The steering pinion slides onto its motor shaft from below, up to a shoulder, and is held by one M8 socket screw in the shaft's end. Between screw and pinion we need a retaining piece, 200 a year.

The pinion has straight teeth, so it pushes neither up nor down; the piece carries its weight and some shaking. The bore is 20 mm, with a keyway that reaches 12.8 mm from the axis. The tooth roots are at 21.7 mm radius. The shaft ends 0.5 mm inside the pinion. The screw's head is 13 mm across and 8 mm high. Below, the gearbox housing swings past as the truck steers, 14.2 mm under the pinion's face. The place is greasy now and then.

Height is the tight point. Of the 14.2 mm under the pinion, the screw head takes 8. A 4 mm washer leaves 2.2 mm to the housing that swings past; a 6 mm one would almost touch.

The outside is 30 mm. That covers the keyway by 2.2 mm, so the key cannot drop out, and keeps well inside the tooth roots, where it cannot meet the mating gear. The hole is 9 mm for the M8 screw.

As the shaft stops 0.5 mm short, the washer bears on the pinion and clamps it to its shoulder, not on the shaft.

It is a plain disc, so it is cut from 4 mm S235 plate. Zinc plating protects it, as paint would be crushed under the screw.

CAD program (OpenSCAD, mm):

```openscad
// Pinion washer.

$fn = 96;

outer_r = 15;
bore_r = 4.5;
thickness = 4;
eps = 0.01;

difference() {
    cylinder(r = outer_r, h = thickness);
    translate([0, 0, -eps])
        cylinder(r = bore_r, h = thickness + 2 * eps);
}
```
